Eight posts hold the roof of a quadcopter above its deck.

- Deck and roof faces are 35 mm apart, and all posts must match in length so that the roof lies flat.
- An M3 screw enters each end on the axis, 5 to 6 mm deep.
- Two of the posts stand beside camera cheeks, whose faces are 4.5 mm from the post's axis.
- The battery presses on the roof with 58 N at full thrust, shared by the four posts nearest to it: about 15 N each.
- Screws are undone and tightened again at every repair.
- Outdoors, dry, dusty. Mass counts, as there are eight in each aircraft.
- 3,200 a year.

15 N on a post is next to nothing, so screw threads and mass decide. In aluminium 6061-T6 a post weighs about 1.5 g. In steel it would weigh 4.3 g, which adds 23 g over the eight.

The diameter is 5 mm. That leaves a 1 mm wall round an M3 thread, and a 2 mm gap to the camera cheek. It is also a stock bar size, so the outside needs no turning. The lathe faces both ends to 35 mm, which keeps the lengths equal, then drills and taps them.

Each thread is 8 mm deep, so a screw that goes 6 mm in never reaches its end, and the drill goes on to 10.5 mm to give the tap room. The 14 mm between the two holes stays solid, which saves drilling right through. The outer edges are broken by 0.3 mm so that they do not cut into the plates, and the mouths of the threads are lightly countersunk.

CAD program (CadQuery, mm):

```python
"""Standoff."""

import math
import cadquery as cq

ROOM = 35
M3 = 3
M3_CORE = 2.5
POST_D, POST_THREAD, POST_DRILL, POST_EDGE = 5, 8, 10.5, 0.3


def turned(profile):
    """The round piece with this half section, from (radius, z) points."""
    return cq.Workplane("XZ").polyline(profile).close().revolve(360, (0, 0), (0, 1))


def tapped_end(z, way, thread, drill):
    """The (radius, z) points of a blind M3 hole, from its countersunk mouth at z to the drill's point."""
    point = M3_CORE / 2 / math.tan(math.radians(59))
    return [
        (M3 / 2 + 0.1, z),
        (M3 / 2, z + way * 0.1),
        (M3 / 2, z + way * thread),
        (M3_CORE / 2, z + way * thread),
        (M3_CORE / 2, z + way * (drill - point)),
        (0, z + way * drill),
    ]


r = POST_D / 2
skin = [(r - POST_EDGE, 0), (r, POST_EDGE), (r, ROOM - POST_EDGE), (r - POST_EDGE, ROOM)]
post = turned(
    tapped_end(0, 1, POST_THREAD, POST_DRILL)[::-1]
    + skin
    + tapped_end(ROOM, -1, POST_THREAD, POST_DRILL)
)

result = post
```
